Rear end wall of a 10 kg plug-in battery module; 8,000 a year. In mm: x from the inboard side, z from half height.

- Case inside: x = 1 to 208, z = ±30.2. Below z = -9 a second skin narrows it to x = 2 to 207. The lower inboard corner is stepped, up to x = 17.4 and z = -25.2.
- Case screws: M3, 7.5 ahead of the rear end; top x = 28, 68, 108, 148, 188; floor x = 36, 180; both sides z = 15.
- Plug, against the wall's inner face and screwed on from behind, adjustable 0.35 each way: three tubes 11.8 in diameter (root radius 0.5) at x = 41, z = 0 and ±11; two posts 9 in diameter (root radius 1.5) at x = 57.5, z = ±16; 2.9 screws at x = 41, z = ±21.
- Board tongue 37 x 1.6 at x = 79.5, z = -0.4.
- A 60 mm fan behind draws air through at x = 175, about z = 0. Fingers stay out.
- The frame's stop meets the wall inboard of x = 10.5, with 100 N.

The wall closes the case, holds the plug and takes the stop, so it is a pan of 1 mm galvanised steel with flanges turned 13.5 mm forward against top, floor and sides. The flanges stiffen the thin web and take the nine case screws. Each screw hole is drawn into a tapped collar, because 1 mm alone holds two turns of M3 and the collar makes it four.

The web's openings follow the plug plus its adjustment. The tubes share one upright slot, 11.8 + 2 x (0.5 + 0.35) = 13.5 mm wide, and each post has a 12.7 mm hole. The plug's screws pass through 3.6 mm holes. The board tongue has a 40 x 5 mm window.

Air leaves through 20 upright slots, 24 x 4 mm, with 1.6 mm webs: 1,850 mm² in all, and too narrow for a finger. The lower inboard corner is cut away over the case's step.

At 8,000 a year a stamping die pays.

CAD program (CadQuery, mm):

```python
"""Rear wall."""

import cadquery as cq

SIDES = (1, -1)
FLANGE = 13.5
MODULE_X = 3  # inboard side from the frame's middle
MODULE_W, MODULE_H, MODULE_L = 209, 62.4, 557
CASE = 1
TOP = MODULE_H / 2
INSIDE = TOP - CASE
REBATE_W, REBATE_H = 12, 5  # the step in the case's lower inboard corner, from outside
WALL_EAR_Z, WALL_HEAD_X, WALL_FOOT_X = (-7, 26), (3 * CASE, MODULE_W - 3 * CASE), (20, MODULE_W - 3 * CASE)  # their flanges
OUTLET_SLOT, OUTLET_WEB, OUTLET_COUNT = (4, 24), 1.6, (10, 2)  # air slots in the rear wall, before the fan
ROOT_R = 0.5
BOARD_T = 1.6
BOARD_STANDOFF = 30
BOARD_Z = BOARD_STANDOFF - TOP
EDGE_X = 79.5
EDGE_W = 37
EDGE_Z = BOARD_Z + BOARD_T / 2
PLUG_X, POLE_ZS, PLUG_SCREW_Z = 41, (11, 0, -11), 21
GUIDE_X = 57.5
GUIDE_Z = 16
GUIDE_D = 9
GUIDE_ROOT_R = 1.5
TUBE_D = 11.8
PLUG_SET = 0.35
FAN_X = 178
SCREW_D, COLLAR_H = 3, 1.1
WALL_SCREW_XS = (28, 68, 108, 148, 188)
WALL_SCREW_Y, WALL_SCREW_Z, FLOOR_SCREW_XS = MODULE_L - 7.5, 15, (36, 180)


def block(xs, ys, zs):
    size = [high - low for low, high in (xs, ys, zs)]
    return cq.Workplane("XY").box(*size, centered=False).translate((xs[0], ys[0], zs[0]))


def fold(outer, inner, bends):
    """Bent sheet between two blocks, rounded at the bends."""
    return outer.edges(bends).fillet(2 * CASE).cut(inner.edges(bends).fillet(CASE))


# A cross wall with its outer face at MODULE_L and four flanges that reach to END
END = MODULE_L - FLANGE
OUTER_Y, INNER_Y = (END, MODULE_L), (END, MODULE_L - CASE)

web = block(WALL_HEAD_X, (MODULE_L - CASE, MODULE_L), (2 * CASE - INSIDE, INSIDE - 2 * CASE)).cut(
    block((0, REBATE_W + REBATE_H), OUTER_Y, (-TOP, REBATE_H - INSIDE + 0.4))
)
head = fold(
    block(WALL_HEAD_X, OUTER_Y, (0, INSIDE)),
    block(WALL_HEAD_X, INNER_Y, (0, INSIDE - CASE)),
    "|X and >Y and >Z",
)
foot = fold(
    block(WALL_FOOT_X, OUTER_Y, (-INSIDE, 0)),
    block(WALL_FOOT_X, INNER_Y, (CASE - INSIDE, 0)),
    "|X and >Y and <Z",
)
ears = fold(
    block((CASE, MODULE_W - CASE), OUTER_Y, WALL_EAR_Z),
    block((2 * CASE, MODULE_W - 2 * CASE), INNER_Y, WALL_EAR_Z),
    "|Z and >Y",
)
wall = web.union(head).union(foot).union(ears)

# Openings for the plug, its guides and screws, and the board's edge
openings = (
    cq.Workplane("XZ", origin=(0, MODULE_L, 0))
    .pushPoints([(PLUG_X, 0)])
    .slot2D(2 * POLE_ZS[0] + TUBE_D + 2 * (ROOT_R + PLUG_SET), TUBE_D + 2 * (ROOT_R + PLUG_SET), 90)
    .pushPoints([(GUIDE_X, s * GUIDE_Z) for s in SIDES])
    .circle(GUIDE_D / 2 + GUIDE_ROOT_R + PLUG_SET)
    .pushPoints([(PLUG_X, s * PLUG_SCREW_Z) for s in SIDES])
    .circle(2.9 / 2 + PLUG_SET)
    .pushPoints([(EDGE_X, EDGE_Z)])
    .rect(EDGE_W + 3, 5)
    .extrude(CASE)
)
outlets = (
    cq.Workplane("XZ", origin=(FAN_X - MODULE_X, MODULE_L, 0))
    .rarray(*(side + OUTLET_WEB for side in OUTLET_SLOT), *OUTLET_COUNT)
    .slot2D(OUTLET_SLOT[1], OUTLET_SLOT[0], 90)
    .extrude(CASE)
)
wall = wall.cut(openings).cut(outlets)

# Extruded and tapped collars: plane, outer face of the flange, way inward, screws
for plane, face, inward, points in (
    ("XY", INSIDE, -1, [(x, WALL_SCREW_Y) for x in WALL_SCREW_XS]),
    ("XY", -INSIDE, 1, [(x, WALL_SCREW_Y) for x in FLOOR_SCREW_XS]),
    ("YZ", CASE, 1, [(WALL_SCREW_Y, WALL_SCREW_Z)]),
    ("YZ", MODULE_W - CASE, -1, [(WALL_SCREW_Y, WALL_SCREW_Z)]),
):
    collars = (
        cq.Workplane(plane)
        .workplane(offset=face + inward * CASE)
        .pushPoints(points)
        .circle((SCREW_D + CASE) / 2)
        .extrude(inward * COLLAR_H)
    )
    bores = (
        cq.Workplane(plane)
        .workplane(offset=face)
        .pushPoints(points)
        .circle(SCREW_D / 2)
        .extrude(inward * (CASE + COLLAR_H))
    )
    wall = wall.union(collars).cut(bores)

result = wall
```
